Design a housing for the touch panel on a driverless truck's upright. It covers the panel from the front and sides and is removed toward the operator.

Datum is the middle of the display, which shows 222 x 146. The panel's body is 240 x 160, and its glass ends 65 in front of the two posts it hangs on. The steel bracket behind it has side flanges whose outer faces are 257 apart. Each flange has two M3 threads, 98 below and 48 above datum, 23 in front of the posts.

A type plate of 106 x 28 needs a flat place under the display. People touch the edges all day. It is used indoors and painted black like the upright; 300 are needed a year.

A box open at the back, folded from one sheet, slips over the panel and the bracket's flanges. In 1.5 mm DC01 it is 261 wide outside, so 258 inside, 1 mm more than the flanges. A box of 257 inside, which the flanges fill exactly, leaves no room for the paint, some 0.3 over the four faces that meet, nor for the folds' tolerance: it jams or scrapes on its way over the flanges. With the 1 mm, 0.7 is left for the folds. The flanges still locate it sideways within 0.4 either way, and the screws draw its sides in.

It is 66 deep. The front lies just clear of the glass, and the rim stops 1 mm short of the posts. The height is 227, with the middle 25 below the display's. The extra goes underneath, where some 60 mm of flat front takes the type plate.

The window is 222 x 146 with corners of radius 2, so the frame covers the glass's border. Two 3.4 mm holes in each side meet the M3 threads, which keeps screws off the front.

All four walls bend at a radius of one thickness, with relieved corners that need no weld. Because hands touch it, the cut edges of window, rim and corners are ground off before painting.

The model, in build123d:

```python
"""Screen case."""

import math
from functools import cache
from build123d import *

UP = (0, 0, 1)
SIDES = (-1, 1)
CLEAR = {3: 3.4, 4: 4.5, 5: 5.5, 6: 6.6, 8: 9, 10: 11, 12: 13.5}
POST_Y = -150
POST_W = 40
SCREEN_W, SCREEN_H, SCREEN_Z, SCREEN_FRONT, SCREEN_T = 261, 227, 1408, -237, 1.5  # inside, 1 wider than the bracket's flanges, for paint and folds
DISPLAY_W, DISPLAY_H, DISPLAY_Z = 222, 146, 1433
SCREEN_SCREW_Y = -193
SCREEN_SCREW_ZS = (1335, 1481)


def plane_x(x=0):
    """Sketches in (y, z); extrudes toward +x."""
    return Plane.YZ.offset(x)


def plane_y(y=0):
    """Sketches in (x, z); extrudes toward -y."""
    return Plane.XZ.offset(-y)


def at(point, way=UP, x=None):
    """The place of a piece whose own z axis points along way."""
    return Plane(point, x_dir=x, z_dir=way).location


def outline(corners, inset=0):
    """A face from corners (u, v) or (u, v, radius)."""
    face = Face(Wire.make_polygon([c[:2] for c in corners]))
    for c in corners:
        if len(c) > 2:
            face = face.fillet_2d(c[2], [min(face.vertices(), key=lambda v: math.dist((v.X, v.Y), c[:2]))])
    if inset:
        face = Face(face.outer_wire().offset_2d(-inset, kind=Kind.INTERSECTION))
    return face if face.normal_at().Z > 0 else -face


def strip(path, thickness, radius):
    """The section of a bent sheet that lies to the left of path."""
    ways = [(Vector(b) - Vector(a)).normalized() for a, b in zip(path, path[1:])]
    near, far = [], []
    for point, a, b in zip(path, ways[:1] + ways, ways + ways[-1:]):
        shift = Vector(-a.Y - b.Y, a.X + b.X) * (thickness / (1 + a.dot(b)))
        turn = a.cross(b).Z
        radii = [(), ()] if abs(turn) < 1e-6 else [(radius + thickness,), (radius,)][:: 1 if turn > 0 else -1]
        near.append((*point, *radii[0]))
        far.append((point[0] + shift.X, point[1] + shift.Y, *radii[1]))
    return outline(near + far[::-1])


def block(xs, ys, zs, mode=Mode.ADD):
    with Locations((sum(xs) / 2, sum(ys) / 2, sum(zs) / 2)):
        Box(abs(xs[1] - xs[0]), abs(ys[1] - ys[0]), abs(zs[1] - zs[0]), mode=mode)


def boss(points, way, diameter, length, mode=Mode.ADD):
    with Locations(*(at(p, way) for p in points)):
        Cylinder(diameter / 2, length, align=(Align.CENTER, Align.CENTER, Align.MIN), mode=mode)


def hole(points, way, diameter, depth):
    boss(points, way, diameter, depth, Mode.SUBTRACT)


def tray(width, depth, height, t, walls=4):
    """A box folded from one sheet, open toward +z, bent at a radius of one thickness, with relieved corners. With three walls it is open toward +y too."""
    x, y, bend = width / 2, depth / 2, 2 * t
    end = y - bend if walls == 4 else y
    with BuildPart() as box:
        with BuildSketch(plane_y(end)):
            add(strip([(-x, height), (-x, 0), (x, 0), (x, height)], t, t))
        extrude(amount=end + y - bend)
        with BuildSketch(plane_x()):
            add(strip([(-y, height), (-y, 0), (y, 0), (y, height)][:walls], t, t))
        extrude(amount=x - bend, both=True)
        for s in SIDES:
            block((s * (x - t), s * x), (-y, y), (bend + t, height))
        for s in SIDES[:walls - 2]:
            block((t + 0.3 - x, x - t - 0.3), (s * (y - t), s * y), (bend + t, height))
    return box.part


POST_FRONT = POST_Y - POST_W / 2


@cache
def make_screen_case():
    """The origin is the middle of its front's outer face, 25 below the display's middle. Its own y points down, and its z toward the posts."""
    with BuildPart() as case:
        add(tray(SCREEN_W, SCREEN_H, POST_FRONT - SCREEN_FRONT - 1, SCREEN_T))
        with BuildSketch():
            with Locations((0, SCREEN_Z - DISPLAY_Z)):
                RectangleRounded(DISPLAY_W, DISPLAY_H, 2)
        extrude(amount=SCREEN_T, mode=Mode.SUBTRACT)
        for s in SIDES:
            hole([(s * SCREEN_W / 2, SCREEN_Z - z, SCREEN_SCREW_Y - SCREEN_FRONT) for z in SCREEN_SCREW_ZS], (-s, 0, 0), CLEAR[3], SCREEN_T)
    return case.part


result = make_screen_case()
```
